- Two of these hang under a sack gripper's deck and carry the bearings of its two jaws; 240 a year.
- Datum: middle of the beam's top face, which lies under the deck; y along the beam, z up.
- Deck: 9 mm holes at y -110, 0, 110.
- Bearings below: pillow blocks 112 mm long and 20 mm wide, 32 mm from foot to shaft, two M8 screws 90 mm apart. Shaft axes at y ±160, z -89.15.
- Press cylinder on one side face: M8 threads, 16 mm deep, at y ±23; z -14 and -43. It pushes up with 480 N.
- Each bearing carries 325 N down, and up to 1.2 kN along the beam when a jaw is driven.
- The beam rides on a robot's arm, so mass counts.

The shaft's height less the pillow block's 32 mm gives the depth: 57.15 mm, a stock size of flat bar. So the beam is sawn from 31.75 x 57.15 mm bar of 6061-T6, drilled and tapped, with no face to mill.

A length of 440 mm supports the bearings' feet fully, as these end at y ±216.

Loads are small for this section. The worst is a jaw's push along the beam, 1,200 N x 89 mm = 107 N m, which gives 107,000 / (31.75 x 57.15² / 6) = 6 MPa. The width serves the screws instead: 31.75 mm leaves good walls beside the M8 threads.

These threads are 18 and 20 mm deep, more than two diameters, because aluminium strips sooner than the steel screws. The press cylinder has its own threads, so here it gets four plain 9 mm holes right through.

CAD program (CadQuery, mm):

```python
"""Cross beam."""

from math import radians, tan
import cadquery as cq

PITCH = {3: 0.5, 4: 0.7, 5: 0.8, 6: 1, 8: 1.25, 10: 1.5, 12: 1.75, 16: 2}
CLEAR = {3: 3.4, 4: 4.5, 5: 5.5, 6: 6.6, 8: 9, 10: 11, 12: 13.5}


def grid(xs, ys):
    return [(x, y) for x in xs for y in ys]


def both(half, middle=0):
    return middle - half, middle + half


CROSS_W = 31.75
CROSS_H = 57.15
CROSS_LENGTH = 440
JAW_Y = 160
PILLOW_SPAN = 90
PRESS_POINTS = grid(both(23), (-14, -43))
CROSS_ROW = (-110, 0, 110)


def blind(d, depth):
    """A blind tapped hole with its drill point, from its mouth at the origin upward."""
    core = round(d - PITCH[d], 1)
    core_depth = depth + 3 * PITCH[d]
    return (
        cq.Workplane("XZ")
        .polyline([
            (0, 0),
            (d / 2, 0),
            (d / 2, depth),
            (core / 2, depth),
            (core / 2, core_depth),
            (0, core_depth + core / 2 / tan(radians(59))),
        ])
        .close()
        .revolve(360, (0, 0, 0), (0, 1, 0))
    )


bar = (
    cq.Workplane("XY")
    .box(CROSS_W, CROSS_LENGTH, CROSS_H)
    .translate((0, 0, -CROSS_H / 2))
)

top_tap = blind(8, 20).rotate((0, 0, 0), (1, 0, 0), 180)
for y in CROSS_ROW:
    bar = bar.cut(top_tap.translate((0, y, 0)))

pillow_tap = blind(8, 18)
for middle in both(JAW_Y):
    for y in both(PILLOW_SPAN / 2, middle):
        bar = bar.cut(pillow_tap.translate((0, y, -CROSS_H)))

press_screws = (
    cq.Workplane("YZ", origin=(-CROSS_W / 2, 0, 0))
    .pushPoints(PRESS_POINTS)
    .circle(CLEAR[8] / 2)
    .extrude(CROSS_W)
)

result = bar.cut(press_screws)
```
